Between the pane and the shell of a bench robot's door, a strip of the supporting frame stays visible along both sides and the top, and this part covers it. Taken from the door's centre line and lower edge, the shell's recess is 700 mm wide and 364 mm high at its arched middle, with 45 mm corners, and the pane inside it is 667 mm wide and reaches 347.5 mm up, with 28.5 mm corners; measured back from the front surface, which curves at 2,400 mm radius about a horizontal axis 140 mm below the lower edge, the pane lies from 4 to 7 mm deep and the frame's seat is at 7 mm. It carries no load beyond wiping and knocks as the door is used, and 300 are needed a year.

This is a cover strip that has to follow an arched outline and a curved front together. Over its height of 363 mm it sweeps back by 49 mm, so cutting it from solid would waste nearly the whole block. It is cast in polyurethane in a silicone mould and painted. One piece runs up one side, over the top and down the other, with no joints at the corners.

The strip is 13.9 mm wide. That leaves 1.1 mm to the shell, since two large castings never match exactly, and 1.5 mm to the pane.

It is 5.5 mm thick and fixed to the frame's seat, which brings its face to 1.5 mm below the shell's front and 2.5 mm above the pane. Along the trim, the pane's 3 mm cut edge is therefore covered over its full thickness. The lower ends are cut level with the door's edge.

The part in OpenSCAD (millimetres):

```openscad
// Door trim. x = 0 is the door's centre line, its lower edge lies at z = 183, and its front faces -y.

$fn = 192;

HALF = 357;
CORNER = 52;
NOSE_Y = -343;  // the front is a cylinder about x
NOSE_Z = 43;
NOSE_R = 2400;
LOW_SEAM = 182;
SEAM = 2;
FACE = [-352, 13, 20, 554, 24];  // y (not used here), belly, its rise, roof, its drop
RIM = 7;
TRIM = 22;
CAST_GAP = 1.1;  // a side, where one casting is bonded into another
FRAME_DEPTH = 7;
FRONT = 1.5;
STEPS = 96;  // along each crown

low = LOW_SEAM;
high = 600;

// How far an arc has fallen away at u, when it falls by sag at x.
function fall(u, x, sag) =
    let (r = (x * x + sag * sag) / (2 * sag))
    r - sqrt(r * r - u * u);

// The housing's section: crowned roof and belly, upright sides, round corners.
module profile(row, inset = 0) {
    x = HALF - inset;
    belly = row[1] + inset;
    roof = row[3] - inset;
    rise = row[2] * pow(x / HALF, 2);
    drop = row[4] * pow(x / HALF, 2);
    r = CORNER - inset;
    across = [for (i = [0 : STEPS]) x * (2 * i / STEPS - 1)];

    offset(r = r) offset(delta = -r)
        polygon(concat(
            [for (u = across) [u, belly + fall(u, x, rise)]],
            [for (u = across) [-u, roof - fall(u, x, drop)]]
        ));
}

// What lies deeper than this behind the curved front, in (y, z).
module behind(depth) {
    translate([NOSE_Y + NOSE_R, NOSE_Z])
        circle(r = NOSE_R - depth, $fn = 1920);
}

module storey(low, high) {
    translate([-400, low + SEAM / 2])
        square([800, high - low - SEAM]);
}

intersection() {
    // the rim, seen from the front
    translate([0, -250, 0])
        rotate([90, 0, 0])
            linear_extrude(110)
                difference() {
                    profile(FACE, RIM + CAST_GAP);
                    profile(FACE, TRIM);
                }

    // the curved plate, seen from the side
    rotate([90, 0, 90])
        linear_extrude(800, center = true)
            intersection() {
                difference() {
                    behind(FRONT);
                    behind(FRAME_DEPTH);
                }
                storey(low, high);
            }
}
```
